Please design the body that ties a ball nut to a machine table. Measure x from the nut's flange face towards its barrel, y from the screw axis, and z from the table face, with the axis at z = 20 mm.

- Nut: barrel 28 g6 for the first 10 mm, no larger beyond, with a small radius at the flange root. The flange is 48 mm across, with flats at z = 0 and 40 mm. Six M5 screws on a 38 mm circle, at 0, 45, 135, 180, 225 and 315 degrees from y, reach x = 10 mm.
- Table: four M5 screws at x = 8 and 32 mm, y = ±20 mm, reach z = 11 mm and pull 8 kN each.

Thrust is 3.1 kN either way along the axis, with 5.5 N m of torque. Stay within 45 mm along x, 60 mm across and 45 mm in z, and under 150 g. Expect oil mist and chips. We need 5,000 a year.

Both sets of screws need deep threads close to the barrel, so I use a solid block, 40 x 52 x 40 mm, with a straight 28 H8 bore. Its section is constant, which at 5,000 a year justifies a hollow extrusion in 6063-T6, sawn, milled and clear anodised against the oil mist.

All ten holes have 12 mm of full thread and are drilled to 15.2 mm, so the tap has room. The front table holes pass the lower flange holes with 1.6 mm of metal between them and end 1.7 mm below the middle ones.

Bevels of 12.5 mm on the two corners away from the table save 17 g and give a vee to clamp on. They leave 2.2 mm outside the upper flange threads. The block weighs about 135 g.

Seat, bore and flange threads are cut in one set-up to keep them square. A 0.8 mm chamfer at the bore's mouth clears the flange's root radius.

CAD program (CadQuery, mm):

```python
"""Housing. Here x runs from the middle of the block, so the nut's flange face, the brief's x = 0, is at x = -20 mm."""

from math import cos, radians, sin, tan
import cadquery as cq

LENGTH = 40
WIDTH = 52
HEIGHT = 40
BEVEL = 12.5  # both top corners, at 45 degrees
CORNER_R = 1.5  # the six long edges
EDGE_BREAK = 0.4  # chamfer on the outline of both ends
BORE_D = 28  # H8, for the nut's g6 pilot
BORE_CHAMFER = 0.8
AXIS_Z = HEIGHT / 2  # the flange's flat is flush with the base: a table that overhangs it is shimmed
SEAT_X = -LENGTH / 2
BOLT_CIRCLE_D = 38
BOLT_ANGLES = (0, 45, 135, 180, 225, 315)
FLANGE_THREAD_DEPTH = 12  # full thread, for M5 x 20 screws through the 10 mm flange
BASE_HOLES_ALONG = 24
BASE_HOLES_ACROSS = 40
BASE_THREAD_DEPTH = 12  # full thread, for screws that go 11 mm in
THREAD_D = 5
THREAD_PITCH = 0.8
TAP_DRILL_D = THREAD_D - THREAD_PITCH
TAP_LEAD = 2 * THREAD_PITCH  # a form E tap's tip runs this far beyond the full thread
TAP_ROOM = 2 * THREAD_PITCH  # drilled beyond the tap's tip
DRILL_ANGLE = 140
DRILL_POINT = TAP_DRILL_D / 2 / tan(radians(DRILL_ANGLE / 2))
COUNTERSINK_D = 5.6  # at 90 degrees
SEAT = cq.Plane(origin=(SEAT_X, 0, AXIS_Z), xDir=(0, 1, 0), normal=(-1, 0, 0))
BASE = cq.Plane(origin=(0, 0, 0), xDir=(1, 0, 0), normal=(0, 0, -1))
FLANGE_HOLES = [(BOLT_CIRCLE_D / 2 * cos(radians(angle)), BOLT_CIRCLE_D / 2 * sin(radians(angle)))
                for angle in BOLT_ANGLES]


def tapped_hole(thread_depth):
    """What a countersunk blind thread takes away, from z = 0 downward."""
    drill_depth = thread_depth + TAP_LEAD + TAP_ROOM
    return (
        cq.Workplane("XZ")
        .polyline([
            (0, 0),
            (0, -drill_depth - DRILL_POINT),
            (TAP_DRILL_D / 2, -drill_depth),
            (TAP_DRILL_D / 2, -thread_depth),
            (THREAD_D / 2, -thread_depth),
            (THREAD_D / 2, -(COUNTERSINK_D - THREAD_D) / 2),
            (COUNTERSINK_D / 2, 0),
        ])
        .close()
        .revolve(360, (0, 0, 0), (0, 1, 0))
        .val()
    )


flange_hole = tapped_hole(FLANGE_THREAD_DEPTH)
base_hole = tapped_hole(BASE_THREAD_DEPTH)

# Extruded block
housing = (
    cq.Workplane("XY")
    .box(LENGTH, WIDTH, HEIGHT, centered=(True, True, False))
    .edges("|X and >Z").chamfer(BEVEL)
    .edges("|X").fillet(CORNER_R)
    .faces("<X or >X").edges().chamfer(EDGE_BREAK)
)

# Bore for the nut's barrel
housing = (
    housing.faces("<X").workplane(origin=(SEAT_X, 0, AXIS_Z))
    .hole(BORE_D)
    .edges("%CIRCLE").edges(cq.selectors.RadiusNthSelector(-1))
    .chamfer(BORE_CHAMFER)
)

# Six threads for the nut's flange
housing = housing.cut(
    cq.Workplane(SEAT)
    .pushPoints(FLANGE_HOLES)
    .eachpoint(lambda loc: flange_hole.moved(loc), True)
)

# Four threads for the table
housing = housing.cut(
    cq.Workplane(BASE)
    .rarray(BASE_HOLES_ALONG, BASE_HOLES_ACROSS, 2, 2)
    .eachpoint(lambda loc: base_hole.moved(loc), True)
)

result = housing
```
